This part holds the gears and oil of a worm reducer on an indexer's camshaft. Zero is the wheel's middle; x right, y rear, z up, in mm.

- Wheel: 85 across, pitch 75; hub bearings 75 x 16, inner faces y ±26; front seal 62.
- Rear cover: spigot 110, face y 48, six M6 on 124; holds the rear bearing.
- Worm: 27.5 across, along x at z -50. Bearings 26 across with 30 mm thrust flanges, seated at x ±42; the right one in a cap, spigot 31, face x 74.
- Left face x -74: spur gears 12 wide under a motor bell, 30 across on the worm, 31.3 at y 11.6, z -24.4, and at y -12, z -8. The last one's closed quill, 24.5 across, reaches in to x -44.
- Mount: face y -56, recess 72, M8 threads at x, z 77.4, -9.5; 68.9, 36.6; -66.5, 38.
- Base z -70; tooling z 103.8.
- Output 92 N m, 138 briefly; heat 185 W.
- 300 yearly.

The base is the hard limit. The worm's 31 mm bore reaches down to z -65.5, and a flat sole at -69.5 leaves 4 mm of wall and 0.5 mm of air.

Wheel seats, worm barrel, gear pocket and oil room in one body suit a sand casting with one core. A356 is light and carries heat well; nine fins over the drum help shed the 185 W.

The rear mouth is bored 110 mm. The wheel is lifted 7 mm to pass over the worm, and then reaches 42.5 + 7 = 49.5 mm up, inside the 55 mm radius.

Worm thrust peaks at 138 / 0.0375 = 3.68 kN. When it points left, it lands on the step between the 31 and 26 mm bores: 3,680 / 176 mm² = 21 MPa.

The wheel's seats are turned in one chucking and the worm's are bored in line. A 6 mm drilling below the oil level feeds the spur gears. Three holes run the full length for long M8 screws into the mount.

CAD program (CadQuery, mm):

```python
"""Reducer case."""

import math
import cadquery as cq

AXIS_Z = 70  # the wheel's axis above the base
WORM_CENTRES = 50  # the worm lies under its wheel
MOTOR_Y, MOTOR_Z = -12, -8  # from the middle of the worm wheel: spur gears raise the motor until its flange clears the base
BASE_GAP = 0.5  # air between this case and the base
SPIGOT_PLAY = 0.07  # f7 in H7, off a wide pilot that centres a cover or flange
DRAFT = math.tan(math.radians(1.5))  # of cast walls
BLEND = 3
CAST_EDGE = 2
EDGE = 0.5
LEAD_IN = 1.2  # where a seal, an O-ring or a bearing enters a bore
LEAD_IN_W = LEAD_IN * math.tan(math.radians(30))
REAM_STOCK = 0.2  # on a drilled hole's diameter
PITCH = {2.5: 0.45, 4: 0.7, 5: 0.8, 6: 1, 8: 1.25, 10: 1.5, 12: 1.75}
CLEAR = {4: 4.5, 6: 6.6, 8: 9, 12: 13.5}
COUNTERBORE = {6: 11, 8: 13.5}
G14, G38, G12 = (13.157, 1.337), (16.662, 1.337), (20.955, 1.814)  # ISO 228: diameter and pitch
PIPE_CORE = {G14: 11.8, G38: 15.25, G12: 19}
PORT_THREAD_L = 14
WORM_BEARING = (17, 26, 25)  # NKXR 17, needles and thrust rollers; one at each end of the worm
NEEDLE_GRIP = 0.02  # off the seat of a needle bearing
HUB_BEARING = (45, 75, 16)  # 6009
HUB_SEAT_D = HUB_BEARING[1] - 0.02  # N7, in aluminium
HUB_SHIM = (60, 74.75, 1)  # DIN 988, 60 x 75 d12; chosen so that the wheel's throat stands over the worm
HUB_SEAL = (45, 62, 8)
WALL = 9
PLUG_SINK = 2
DOWEL_GRIP = 0.03
SPIGOT_D = 110
LID_SCREW_R = 62
LID_SCREWS = 6
CASE_PILOT_D, CASE_PILOT_H = 72, 3
CASE_FRONT, CASE_REAR = -56, 48
CASE_L = CASE_REAR - CASE_FRONT
RIM_R, RIM_T, DRUM_R = 87.5, 8, 76
FINS, FIN_PITCH, FIN_TIP, FIN_ROOT, FIN_BLEND = 9, 11.9, 2.4, 5.5, 2.5
VENT_Y = 0
VENT_Z = 83
VENT_PAD_END = 14
TIE_R, TIE_ANGLES, TIE_BOSS_R = 78, (-7, 28), 8.5  # in the right cheek
LEDGE_Z = 46  # flat top of the left wall, which holds the spur gears
LEDGE_TIE, TIE_SINK, TIE_NOTCH_R = (-66.5, 38), 10, 8
CASE_SOLE = BASE_GAP - AXIS_Z  # rim and drum are cut off flat underneath
CASE_ROOM_R, CASE_ROOM_END, CASE_ROOM_X, CASE_FLOOR, CASE_MOUTH_Y = 67, 28, -47, -60, 24
HUB_SHOULDER_Y = 26
HUB_BOSS_D = 87
BARREL_X, BARREL_FACE_Z, BARREL_BORE = 74, -19, 31  # the milled ends of the worm's barrel, the right one's top, and the bore
WORM_SEAT_X, WORM_SEAT_L, WORM_BOSS_X, WORM_BOSS_Z = 42, 13, 39, -28  # where the worm's bearings bear, the left one's seat, and the corner of their bosses
CASE_DRAIN, CASE_LEVEL = (-39, -58), (-34, -30)  # y and z, beside the worm cap
CASE_FILL = (77, -25, 20)  # a port in the side, as the tooling plate covers the vent
CASE_PARTING = TIE_R * math.sin(math.radians(TIE_ANGLES[0]))  # the mould parts at the lower tie screw
PORT_SEAT_D, CASE_PORT_L, CASE_WAY_L = 22, 26, 40
CASE_THREAD_L, BARREL_THREAD_L = 13.5, 15  # the cover's holes stay blind over the worm
WORM_CAP_SCREWS = [(sx * 12, sy * 20) for sx in (-1, 1) for sy in (-1, 1)]
GEAR_MODULE = 1.25
GEAR_TEETH = 22
IDLER_TEETH = 23
GEAR_W = 12
QUILL_CENTRES = 28.71
IDLER_CENTRES = GEAR_MODULE * (GEAR_TEETH + IDLER_TEETH) / 2
WORM_AT = (-WORM_CENTRES - MOTOR_Z, -MOTOR_Y)
WORM_REACH = math.hypot(*WORM_AT)
IDLER_SWING = math.degrees(math.acos((WORM_REACH ** 2 + QUILL_CENTRES ** 2 - IDLER_CENTRES ** 2) / (2 * WORM_REACH * QUILL_CENTRES)))
IDLER_PIN, IDLER_PIN_SINK, IDLER_WASHER = (10, 36), 10, (10, 16, 1)  # ISO 8734 and DIN 988; the pin also locates the bell
GEAR_ROOM_D, GEAR_ROOM_L = 34, GEAR_W + 2 * IDLER_WASHER[2]
QUILL_WAY_D, QUILL_WAY_L, OIL_WAY, OIL_WAY_L = 27, 18, (-29, 27, 6), 24  # through the gear room's floor: for the quill's closed end, and under the oil
BELL_SCREWS = [(20, -22), (20, 22), (-44, -11), (-38, 34)]
BELL_DOWEL = (6, 20)
BELL_DOWEL_AT = (-22, -22)
CENTRE = [(0, 0)]


def polar(r, angle):
    return r * math.cos(math.radians(angle)), r * math.sin(math.radians(angle))


def circle_of(r, n, start=0):
    return [polar(r, start + 360 * k / n) for k in range(n)]


def span(plane, x0, x1, y0, y1):
    """A rectangle between its sides."""
    return cq.Workplane(plane).center((x0 + x1) / 2, (y0 + y1) / 2).rect(abs(x1 - x0), abs(y1 - y0))


def drill(body, plane, d, depth, points=CENTRE):
    """Holes that go down the plane's z."""
    return body.cut(cq.Workplane(plane).pushPoints(points).circle(d / 2).extrude(-depth))


def tap(body, plane, d, depth, points):
    """Blind metric threads, drilled three pitches deeper."""
    body = drill(body, plane, d, depth, points)
    return drill(body, plane, round(d - PITCH[d], 1), depth + 3 * PITCH[d], points)


def ream(body, plane, d, depth, points):
    """Blind holes for dowels, drilled a little deeper."""
    body = drill(body, plane, d, depth, points)
    return drill(body, plane, d - REAM_STOCK, depth + 1, points)


def counterbore(body, plane, d, sink, depth, points):
    body = drill(body, plane, CLEAR[d], depth, points)
    return drill(body, plane, COUNTERBORE[d], sink, points)


def lead_in(body, plane, d):
    return body.cut(cq.Workplane(obj=cq.Solid.makeCone(d / 2 + LEAD_IN_W, d / 2, LEAD_IN, plane.origin, plane.zDir * -1)))


def to_rear(x, y, z):
    """A plane whose z points to the rear; to_front, to_right and to_left likewise."""
    return cq.Plane((x, y, z), (1, 0, 0), (0, 1, 0))


def to_front(x, y, z):
    return cq.Plane((x, y, z), (1, 0, 0), (0, -1, 0))


def to_right(x, y, z):
    return cq.Plane((x, y, z), (0, 0, -1), (1, 0, 0))


def to_left(x, y, z):
    return cq.Plane((x, y, z), (0, 0, 1), (-1, 0, 0))


IDLER_AT = polar(QUILL_CENTRES, math.degrees(math.atan2(WORM_AT[1], WORM_AT[0])) - IDLER_SWING)
LID_CIRCLE = circle_of(LID_SCREW_R, LID_SCREWS)
TIE_PLACES = [(x, -z) for x, z in (*[polar(TIE_R, angle) for angle in TIE_ANGLES], LEDGE_TIE)]
CASE_FRONT_FACE, CASE_REAR_FACE = to_front(0, CASE_FRONT, 0), to_rear(0, CASE_REAR, 0)
BARREL_END, GEAR_FACE = to_right(BARREL_X, 0, -WORM_CENTRES), to_left(-BARREL_X, MOTOR_Y, MOTOR_Z)
VENT_PORT = cq.Plane((0, VENT_Y, VENT_Z), (1, 0, 0), (0, 0, 1))
CASE_DRAIN_PORT, LEVEL_PORT, CASE_FILL_PORT = to_right(BARREL_X, *CASE_DRAIN), to_right(BARREL_X, *CASE_LEVEL), to_right(*CASE_FILL)
PLUGGED_PORTS = [CASE_DRAIN_PORT, LEVEL_PORT, CASE_FILL_PORT]


def fin_flank(k, side):
    """Two points of a fin's flank: in the drum, and over the rim."""
    x = (k - FINS // 2) * FIN_PITCH
    return [(x + side * FIN_ROOT / 2, math.sqrt(DRUM_R ** 2 - x ** 2) - BLEND), (x + side * FIN_TIP / 2, math.sqrt(RIM_R ** 2 - x ** 2) + BLEND)]


def off_axis(edge):
    """How far an edge's middle lies from the wheel's axis."""
    return math.hypot(edge.Center().x, edge.Center().z)


def case_body():
    """The outside of the reducer's casting; the origin is the middle of the worm wheel."""
    rear, back, over = to_front(0, CASE_REAR, 0), CASE_FRONT + RIM_T, RIM_R + WALL
    foot = BARREL_X + PLUG_SINK
    sump = (
        cq.Workplane(rear)
        .polyline([(-BARREL_X, CASE_SOLE), (foot, CASE_SOLE), (foot + (CASE_PARTING - CASE_SOLE) * DRAFT, CASE_PARTING), (-BARREL_X, CASE_PARTING)])
        .close()
        .extrude(CASE_L)
    )
    drum = cq.Workplane(rear).circle(DRUM_R).extrude(CASE_L)

    # drum, crown, the cheek for the tie screws, sump and left wall
    low, high = (polar(TIE_R, angle) for angle in TIE_ANGLES)
    cheek = (
        cq.Workplane(rear)
        .center((low[0] + high[0]) / 2, (low[1] + high[1]) / 2)
        .slot2D(math.dist(low, high) + 2 * TIE_BOSS_R, 2 * TIE_BOSS_R, math.degrees(math.atan2(high[1] - low[1], high[0] - low[0])))
        .extrude(CASE_L)
    )

    def blended(edge):
        c = edge.Center()
        on_drum = abs(off_axis(edge) - DRUM_R) < 0.01 and c.z > 0
        return on_drum or math.dist((c.x, c.z), (low[0], low[1] - TIE_BOSS_R)) < 1

    case = (
        cq.Workplane(rear)
        .polyline([*fin_flank(FINS - 1, 1), (DRUM_R / 2, RIM_R + 1), (-DRUM_R / 2, RIM_R + 1), *fin_flank(0, -1)[::-1]])
        .close()
        .extrude(CASE_L)
        .union(drum)
        .union(cheek)
        .union(span(rear, 0, high[0], 0, high[1] + TIE_BOSS_R - 1).extrude(CASE_L))
        .union(sump)
        .union(span(rear, -over, 0, -over, LEDGE_Z).extrude(CASE_L))
        .edges("|Y")
        .filter(blended)
        .fillet(BLEND)
    )

    # rim, drafted from the parting
    rim = (
        cq.Workplane("YZ")
        .polyline([(CASE_FRONT, over), (CASE_FRONT, -over), (back, -over), (back + (over - CASE_PARTING) * DRAFT, CASE_PARTING), (back, over)])
        .close()
        .extrude(over, both=True)
    )
    case = (
        case.union(rim)
        .intersect(span(rear, -BARREL_X, over, CASE_SOLE, over).extrude(CASE_L))
        .edges(cq.selectors.BoxSelector((1 - BARREL_X, back, CASE_SOLE + 1), (RIM_R, back + WALL, over - 1)))
        .fillet(CAST_EDGE)
        .intersect(cq.Workplane(rear).circle(RIM_R).extrude(CASE_L).union(sump))
        .union(cq.Workplane(CASE_FRONT_FACE).circle((CASE_PILOT_D - SPIGOT_PLAY) / 2).extrude(CASE_PILOT_H))
    )

    for k in range(FINS - 1):  # the two middle grooves end at the vent's pad
        groove = (
            cq.Workplane(rear)
            .polyline([*fin_flank(k + 1, -1), *fin_flank(k, 1)[::-1]])
            .close()
            .extrude(CASE_REAR - (VENT_PAD_END if FINS // 2 in (k, k + 1) else back))
            .cut(drum)
            .edges("|Y")
            .filter(lambda e: off_axis(e) < DRUM_R + 0.01)
            .fillet(FIN_BLEND)
            .faces("<Y")
            .edges()
            .filter(lambda e: off_axis(e) < RIM_R)
            .fillet(CAST_EDGE)
        )
        case = case.cut(groove)
    return case


def case_room():
    """The cored oil room, less the bearing bosses."""
    room = (
        cq.Workplane(to_front(0, CASE_ROOM_END, 0))
        .moveTo(math.sqrt(CASE_ROOM_R ** 2 - WORM_BOSS_Z ** 2), WORM_BOSS_Z)
        .threePointArc(polar(CASE_ROOM_R, 45), (CASE_ROOM_X, math.sqrt(CASE_ROOM_R ** 2 - CASE_ROOM_X ** 2)))
        .lineTo(CASE_ROOM_X, WORM_BOSS_Z)
        .lineTo(-WORM_BOSS_X, WORM_BOSS_Z)
        .lineTo(-WORM_BOSS_X, CASE_FLOOR)
        .lineTo(WORM_BOSS_X, CASE_FLOOR)
        .lineTo(WORM_BOSS_X, WORM_BOSS_Z)
        .close()
        .extrude(CASE_ROOM_END - CASE_FRONT - WALL)
        .edges("|Y")
        .fillet(BLEND + EDGE)
        .faces("|Y")
        .edges()
        .fillet(BLEND)
    )
    boss = (  # the front bearing's boss joins the left wall
        cq.Workplane(to_front(0, -HUB_SHOULDER_Y, 0))
        .center(-DRUM_R, 0)
        .slot2D(2 * DRUM_R + HUB_BOSS_D, HUB_BOSS_D)
        .extrude(-HUB_SHOULDER_Y - CASE_FRONT)
        .faces(">Y")
        .edges()
        .fillet(BLEND)
    )
    # the fillet runs on along the whole smooth seam between boss and walls
    return (
        room.cut(boss)
        .faces("<Y")
        .edges("%CIRCLE")
        .filter(lambda e: abs(e.radius() - HUB_BOSS_D / 2) < 0.01)
        .fillet(CAST_EDGE)
    )


floor = to_left(GEAR_ROOM_L - BARREL_X, MOTOR_Y, MOTOR_Z)
case = case_body().cut(case_room())
case = drill(case, CASE_REAR_FACE, SPIGOT_D, CASE_REAR - CASE_MOUTH_Y)
case = drill(case, CASE_REAR_FACE, HUB_SEAT_D, CASE_REAR + HUB_SHOULDER_Y + HUB_BEARING[2] + HUB_SHIM[2])
case = drill(case, CASE_REAR_FACE, HUB_SEAL[1], CASE_L + CASE_PILOT_H)
case = tap(case, CASE_REAR_FACE, 6, CASE_THREAD_L, LID_CIRCLE)
case = counterbore(case, CASE_REAR_FACE, 8, TIE_SINK, CASE_L, TIE_PLACES)

# the ledge ends under its tie screw's head
case = case.cut(
    span(to_front(0, CASE_REAR, 0), -2 * RIM_R, LEDGE_TIE[0] + TIE_NOTCH_R, LEDGE_TIE[1] - TIE_NOTCH_R, RIM_R)
    .extrude(TIE_SINK)
    .edges("|Y")
    .fillet(TIE_NOTCH_R)
)

# one face for the worm cap and the plugs beside it
case = case.cut(
    span(cq.Plane.named("YZ", (BARREL_X, 0, 0)), CASE_FRONT, CASE_REAR, CASE_SOLE, BARREL_FACE_Z).extrude(RIM_R - BARREL_X)
)

case = drill(case, BARREL_END, BARREL_BORE, BARREL_X + WORM_SEAT_X)  # the worm's seats
case = drill(case, BARREL_END, WORM_BEARING[1] - NEEDLE_GRIP, 2 * BARREL_X)
case = tap(case, BARREL_END, 6, BARREL_THREAD_L, WORM_CAP_SCREWS)

# three round bays, for pinion, idler and the worm's gear
case = drill(case, GEAR_FACE, GEAR_ROOM_D, GEAR_ROOM_L)
case = drill(case, GEAR_FACE, GEAR_ROOM_D, GEAR_ROOM_L, [IDLER_AT])
case = drill(case, GEAR_FACE, BARREL_BORE, BARREL_X - WORM_SEAT_X - WORM_SEAT_L, [WORM_AT])

case = drill(case, floor, QUILL_WAY_D, QUILL_WAY_L)
case = drill(case, floor, OIL_WAY[2], OIL_WAY_L, [OIL_WAY[:2]])
case = drill(case, floor, IDLER_PIN[0] - DOWEL_GRIP, IDLER_PIN_SINK, [IDLER_AT])
case = drill(case, floor, IDLER_PIN[0] - REAM_STOCK, OIL_WAY_L, [IDLER_AT])
case = ream(case, GEAR_FACE, BELL_DOWEL[0] - DOWEL_GRIP, BELL_DOWEL[1] / 2, [BELL_DOWEL_AT])
case = tap(case, GEAR_FACE, 6, BARREL_THREAD_L, BELL_SCREWS)
case = lead_in(case, CASE_REAR_FACE, SPIGOT_D)
case = lead_in(case, to_rear(0, -HUB_SHOULDER_Y, 0), HUB_SEAT_D)
case = lead_in(case, to_front(0, CASE_FRONT - CASE_PILOT_H, 0), HUB_SEAL[1])
case = lead_in(case, BARREL_END, BARREL_BORE)
for port in (VENT_PORT, *PLUGGED_PORTS):
    case = drill(case, port, PORT_SEAT_D, -WALL)  # clears the seat, upward from the port
for port in (VENT_PORT, CASE_FILL_PORT):
    case = drill(case, port, G14[0], CASE_PORT_L)
for port in (CASE_DRAIN_PORT, LEVEL_PORT):
    case = drill(case, port, G14[0], PORT_THREAD_L)
    case = drill(case, port, PIPE_CORE[G14], CASE_WAY_L)

result = case
```
